- Earths the front of a server's drive tray to the cage and to the trays beside it, and screens the air opening.
- Datum: centre of the housing's rear face, which is 14.2 wide and 65.6 long. The side walls run 9.7 forward from it and lean in 3.5° each.
- Trays stand at a pitch of 16, each with the same shield. Contacts at most 10 apart; they slide in and out 500 times.
- Air for a 9 W drive passes through the rear face; holes 5 across at most.
- Seven 1.6 studs, 2.4 off the long centre line: pairs at −29.6, −13 and 24, one at 5.6 (hinge end positive), on the left as seen from the front with that end up. A steel plate clamps the sheet there.
- That plate has rims 7.2 either side of centre, 1.7 to 4.1 behind the face.
- At the hinge end, a rail has a window 8.3 wide, 3.8 to 8.4 behind the face. The rail's outer face, 37.9 from the centre, runs along the cage's wall.
- 200,000 a year, indoors.

The contacts must yield and come back, so the whole part is 301 stainless spring strip, 0.1 thick, from a progressive die.

Flanges follow the leaning walls and grip them. Nine fingers 3.7 wide, at a pitch of 7.7, fold back from each flange's front edge. Their crests span 17.3 free, so at a pitch of 16 each gives way by 0.65. A finger's free end leads as the tray goes in. It therefore turns inward behind the crest and slides on the plate's rim, where it cannot snag. The folds have an inner radius of 0.4, four thicknesses, which hard strip can take. A shallow bead runs along each finger.

The honeycomb cells are 3.15 × 4.15 with webs of 0.35 to 0.4, which is 81% open inside a field. Solid bands between and beyond the three fields carry the stud holes. Three curled fingers, 1.8 wide, hook into the rail's window and hold the hinge end. Their crests stand 0.4 proud of the rail's outer face and press on the cage's wall, which earths the tray to the cage.

The model, in FreeCAD:

```python
"""Shield.

x runs across the housing's rear face, y rearward and z toward the hinge end.
The centre of that face is at (0, BACK_Y, 0), so the origin lies 14.2 behind it.
"""

from math import copysign, cos, radians, sin
import FreeCAD as App
import Part
from FreeCAD import Vector

SHIELD_X = 7.1
BACK_Y = -14.2
RIBS = ((-13, 2.4, 1.1), (5.6, 1.8, 3.4))  # the housing's cross ribs, on which studs stand: place along z, thickness and depth
STUD_HOLE = 1.9
STUD_X = 2.4
STUD_ROWS = {-29.6: (-STUD_X, STUD_X), RIBS[0][0]: (-STUD_X, STUD_X), RIBS[1][0]: (-STUD_X,), 24: (-STUD_X, STUD_X)}
STUDS = [(x, z) for z, xs in STUD_ROWS.items() for x in xs]
SHIELD_T, SHIELD_R, TONGUE_R, CURL_R = 0.1, 0.4, 0.6, 1
FINGERS, FINGER_PITCH, FINGER_W = 9, 7.7, 3.7
FINGER_ZS = [(i - (FINGERS - 1) / 2) * FINGER_PITCH for i in range(FINGERS)]
SHIELD_HALF = FINGER_ZS[-1] + FINGER_W / 2
FLANGE_LEAN = 3.5  # sinks the folds to 15.3 across, so that at a bay pitch of 16 only the fingers' crests touch
FLANGE_RUN = [(SHIELD_X - SHIELD_R, -90 - FLANGE_LEAN, SHIELD_R), (8.3, 0, 0)]
FINGER_RUN = [(0.3, 89, SHIELD_R), (0.12, 89, SHIELD_R), (9.8, 34, SHIELD_R), (2.6, 0, 0)]
BEAD_L, BEAD_W, BEAD_H = 6, 0.5, 0.12
CURL_XS, CURL_W = (-3, 0, 3), 1.8
TONGUE_HALF = CURL_XS[-1] + CURL_W / 2
TONGUE_RUN = [(0.55, -45, TONGUE_R), (2.4, -45, TONGUE_R), (0.4, 0, 0)]
CURL_RUN = [(0.85, 85, TONGUE_R), (1.15, -70, CURL_R), (0.12, -70, CURL_R), (2, 0, 0)]
CELL_X, CELL_Z, CELL_POINT, CELL_WEB, CELL_ROW = 3.5, 3.6, 0.9, 0.35, -0.4
MESH_FIELDS, MESH_W = ((-26.5, -15.2), (-10.8, 3.8), (7.4, 21.2)), 10.2

X, Y, Z = Vector(1, 0, 0), Vector(0, 1, 0), Vector(0, 0, 1)
XY = App.Placement()
YZ = App.Placement(Vector(), App.Rotation(Vector(1, 1, 1), 120))  # turns x to y, y to z and z to x


def polar(length, angle):
    return Vector(length * cos(radians(angle)), length * sin(radians(angle)), 0)


def line(start, end):
    return Part.LineSegment(start, end).toShape()


def trace(path):
    """Draws one side of a strip: straights, with an arc through a middle point between them."""
    edges, last = [line(path[0], path[1])], path[1]
    for mid, bend_end, end in zip(path[2::3], path[3::3], path[4::3]):
        edges += [Part.Arc(last, mid, bend_end).toShape(), line(bend_end, end)]
        last = end
    return edges


def strip(plane, start, heading, run, t):
    """Section of a bent strip, and the middle lines of its straights."""
    sides, straights, at = ([], []), [], start
    for length, turn, radius in run:
        across = heading + 90
        end = at + polar(length, heading)
        straights.append((at, end))
        arm = copysign(radius + t / 2, -turn)
        centre = end - polar(arm, across)
        for path, side in zip(sides, (-t / 2, t / 2)):
            path += [at + polar(side, across), end + polar(side, across)]
            if turn:
                path.append(centre + polar(arm + side, across + turn / 2))
        at, heading = centre + polar(arm, across + turn), heading + turn
    there, back = sides
    back = back[::-1]
    edges = trace(there) + [line(there[-1], back[0])] + trace(back) + [line(back[-1], there[0])]
    section = Part.Face(Part.Wire(edges))
    section.Placement = plane
    return section, straights


def extrude_both(section, reach):
    """Extrudes a section by the vector reach to either side."""
    return section.translated(reach * -1).extrude(reach * 2)


def emboss(body, plane, length, width, height, t):
    """Presses an obround, with walls at 45 degrees, out of the sheet face that the plane lies on."""
    half, foot, top = (length - width) / 2, width / 2 + height, width / 2
    profile = Part.makePolygon([
        Vector(-half, -foot, 0),
        Vector(-half, foot, 0),
        Vector(-half, top, height),
        Vector(-half, -top, height),
        Vector(-half, -foot, 0),
    ])
    form = Part.Face(profile).extrude(X * (2 * half))
    end = Part.makeCone(foot, top, height, Vector(), Z, 180)
    end = end.rotated(Vector(), Z, -90).translated(X * half)
    form = form.multiFuse([end, end.rotated(Vector(), Z, 180)]).removeSplitter()
    form.Placement = plane
    normal = plane.Rotation.multVec(Z)
    return body.fuse(form).cut(form.translated(normal * -t))


def honeycomb():
    w, h = (CELL_X - CELL_WEB) / 2, (CELL_Z + CELL_POINT) / 2 - CELL_WEB / 2
    corners = [(0, -h), (w, CELL_POINT - h), (w, h - CELL_POINT), (0, h), (-w, h - CELL_POINT), (-w, CELL_POINT - h)]
    fields = []
    for low, high in MESH_FIELDS:
        fields.append(Part.makeBox(MESH_W, SHIELD_T, high - low, Vector(-MESH_W / 2, BACK_Y, low)))
    cells = []
    for row in range(-7, 7):
        for i in range(-2, 2):
            x, z = (i + row % 2 / 2) * CELL_X, CELL_ROW + row * CELL_Z
            points = [Vector(x + dx, BACK_Y, z + dz) for dx, dz in corners]
            cells.append(Part.Face(Part.makePolygon(points + points[:1])).extrude(Y * SHIELD_T))
    cells = Part.makeCompound(cells).common(Part.makeCompound(fields))
    return [cell for cell in cells.Solids if cell.Volume > 1 * SHIELD_T]


middle = BACK_Y + SHIELD_T / 2
flange, flange_lines = strip(XY, Vector(0, middle, 0), 0, FLANGE_RUN, SHIELD_T)
finger, finger_lines = strip(XY, flange_lines[-1][1], -90 - FLANGE_LEAN, FINGER_RUN, SHIELD_T)
tongue, tongue_lines = strip(YZ, Vector(middle, SHIELD_HALF, 0), 90, TONGUE_RUN, SHIELD_T)
curl, _ = strip(YZ, tongue_lines[-1][1], 0, CURL_RUN, SHIELD_T)

spring = extrude_both(finger, Z * (FINGER_W / 2))
back_start, back_end = finger_lines[2]
along = (back_end - back_start).normalize()
out = along.cross(Z)
bead_plane = App.Placement((back_start + back_end) * 0.5 + out * (SHIELD_T / 2), App.Rotation(along, Z, out, "XYZ"))
spring = emboss(spring, bead_plane, BEAD_L, BEAD_W, BEAD_H, SHIELD_T)

shield = extrude_both(flange, Z * SHIELD_HALF)
shield = shield.multiFuse([spring.translated(Z * z) for z in FINGER_ZS])
shield = shield.fuse(shield.mirror(Vector(), X))
shield = shield.fuse(extrude_both(tongue, X * TONGUE_HALF))
curl = extrude_both(curl, X * (CURL_W / 2))
shield = shield.multiFuse([curl.translated(X * x) for x in CURL_XS]).removeSplitter()
shield = shield.cut(honeycomb())
shield = shield.cut([Part.makeCylinder(STUD_HOLE / 2, SHIELD_T, Vector(x, BACK_Y, z), Y) for x, z in STUDS])

result = shield
Part.show(result)
```
